A vertical guide rod of a patient lift stands beside a hollow base rail, on an aluminium foot bolted up against the rail's underside. The rail's floor is only 2 mm steel, so it needs something inside to take the bolts.

Measure from the rod's axis, outward (x) and backward (y). Four M8 screws come up through the floor at x 38 and 70, y −50 and 20, and reach 13 mm above it. The foot ends at x 82. Inside, the rail is free from x 20 to 92 and 49 mm upward, where a bevel begins on its inner side. With a jolt of 2 g the rod presses down with 1,200 N and pushes 400 N forward or back. The part goes in before the rail is closed and painted, and nobody can reach it afterwards. Left and right rails mirror each other. Yearly need: 300.

The rod stands outside the rail, so its load pries the foot off the floor. Taking the foot's outer edge as pivot, each inner screw pulls 1,200 × 82 × 44 / (2 × (44² + 12²)) = 1,040 N. In the 2 mm floor an M8 thread would have less than two turns.

A plate of 8 mm S235 gives it 6.4 turns and spreads the pull over 56 by 96 mm of floor. It is welded in, since no spanner gets inside later; that also rules out loose nuts.

The outline is laser cut with 4 mm corners and leaves 12 to 13 mm from each screw's centre to the edge. The four threads are tapped right through. The screws can then stand out above, and the same plate, turned over, fits the opposite rail.

CAD program (CadQuery, mm):

```python
"""Foot pad."""

import cadquery as cq

FOOT_SCREWS = [(x, y) for x in (38, 70) for y in (-50, 20)]

result = (
    cq.Workplane("XY")
    .box(56, 96, 8, centered=(True, True, False))
    .translate((54, -15, 0))
    .edges("|Z")
    .fillet(4)
    .cut(cq.Workplane("XY").pushPoints(FOOT_SCREWS).circle(8 / 2).extrude(8))
)
```
